A 50 mL disposable syringe needs 500,000 piston heads a year, each of which seals and slides 50 mm in a polypropylene bore of 35.59 to 35.775 mm, holding 0.5 bar of water or ethanol at 4 to 40 °C without a separate seal. Take as datum the plane where the bore meets the barrel's cone: the cone falls at 30° from that plane to a 5.0 mm throat 8.8 mm below, and the head must fill it at the end of the stroke. The push rod brings up to 60 N through a round foot, 12.4 mm across and 2.0 mm thick, whose underside lies 4.5 mm below the datum, and the joint may have no play.

With no separate seal allowed, the head itself must spring against the bore. HDPE does this at small strain: the lip is 36.1 mm across, 0.4 mm over a nominal 35.7 mm bore, or 1.1%. Held to 36.005–36.19 mm, it keeps at least 0.23 mm of interference.

The front copies the barrel's cone down to a 5 mm flat. Behind it the wall thins from 2.0 to 1.0 mm along the axis toward a skirt 3.5 mm high and 0.7 mm thick at the lip, which can flex. Pressure would shrink this rim, so a hoop rib 31.8 mm across stands inside it on the dry side.

The rod's foot melts into a 12.0 mm socket, 0.2 mm a side over a length of 1.4 mm, down to a step. At 60 N that weld carries 1.1 MPa. The head is injection moulded along its axis and fed at the nose, so no weld line crosses the lip.

CAD program (CadQuery, mm):

```python
"""Piston head, on the z axis with 0 at the barrel's outlet. The datum plane lies at ZERO_Z, 51.7 mm up."""

from math import radians, tan
import cadquery as cq

DRAFT_ANGLE = 1
DRAFT = tan(radians(DRAFT_ANGLE))
ROOT_R = 0.5  # inside corners
WELD, WELD_L = 0.2, 1.4  # the band that melts in an ultrasonic shear joint: overlap a side, and length
BORE, WALL = 35.7, 1.0  # the bore has no draft: 1 mL a millimetre all along
BARREL_D = BORE + 2 * WALL
NOZZLE_ROOT_D = 6.4
NOZZLE_L = 42.0
NOZZLE_WALL = 0.7
SHOULDER_Z = 51.0
CONE_SLOPE = 2 * (SHOULDER_Z - NOZZLE_L) / (BARREL_D - NOZZLE_ROOT_D)
THROAT_D = NOZZLE_ROOT_D - 2 * NOZZLE_WALL
ZERO_Z = SHOULDER_Z + 0.7  # the inner cone meets the bore here, and the graduation begins
SKIRT_H = 3.5
HEAD_T, HEAD_RIM_T = 2.0, 1.0  # along the axis; the cone thins toward the skirt, which springs
HEAD_TOP = ZERO_Z + SKIRT_H
HEAD_D, LIP_D = BORE - 0.3, BORE + 0.4  # the oversize lip is the seal
LIP_T, LIP_LAND = 0.7, 0.2
HOLLOW_D = HEAD_D - 2 * LIP_T
HOOP_D, HOOP_T = 31.8, 1.3  # a rib on the dry side: keeps pressure from shrinking the rim off the bore
SOCKET_D, SOCKET_BORE, SOCKET_STEP, SOCKET_FLOOR, SOCKET_H = 14.6, 12.0, 0.9, 47.2, 3.0


def cone_z(d):
    """Height of the barrel's inner cone at diameter d."""
    return ZERO_Z - (BORE - d) / 2 * CONE_SLOPE


def head_front():
    """The piston's wetted cone and its lip, as (radius, height)."""
    return [(0, cone_z(THROAT_D)), (THROAT_D / 2, cone_z(THROAT_D)), (HEAD_D / 2, cone_z(HEAD_D)),
            (LIP_D / 2, HEAD_TOP - LIP_LAND), (LIP_D / 2, HEAD_TOP)]


def back(d, thickness=HEAD_T):
    """The dry side of the cone at diameter d."""
    return d / 2, cone_z(d) + thickness


r, top = SOCKET_BORE / 2, SOCKET_FLOOR + SOCKET_H
groove = [back(HOLLOW_D, HEAD_RIM_T), back(HOOP_D, HEAD_RIM_T)]
hoop = [(HOOP_D / 2 - SKIRT_H * DRAFT, HEAD_TOP), (HOOP_D / 2 - HOOP_T + SKIRT_H * DRAFT, HEAD_TOP)]
dish = [back(HOOP_D - 2 * HOOP_T, HEAD_RIM_T), back(SOCKET_D)]
outline = [*head_front(), (LIP_D / 2 - LIP_T, HEAD_TOP), *groove, *hoop, *dish, (SOCKET_D / 2 - SOCKET_H * DRAFT, top),
           (r + 2 * WELD, top), (r, SOCKET_FLOOR + WELD_L), (r, SOCKET_FLOOR), (r - SOCKET_STEP, SOCKET_FLOOR),
           back(2 * (r - SOCKET_STEP)), back(THROAT_D), (0, back(THROAT_D)[1])]
section = (
    cq.Sketch()
    .polygon([*outline, outline[0]])
    .vertices()
    .filter(lambda v: any((v.Center() - cq.Vector(x, z, 0)).Length < 1e-4 for x, z in groove + dish))
    .fillet(ROOT_R)
    .reset()
)
head = cq.Workplane("XZ").placeSketch(section).revolve(360, (0, 0, 0), (0, 1, 0))

result = head
```
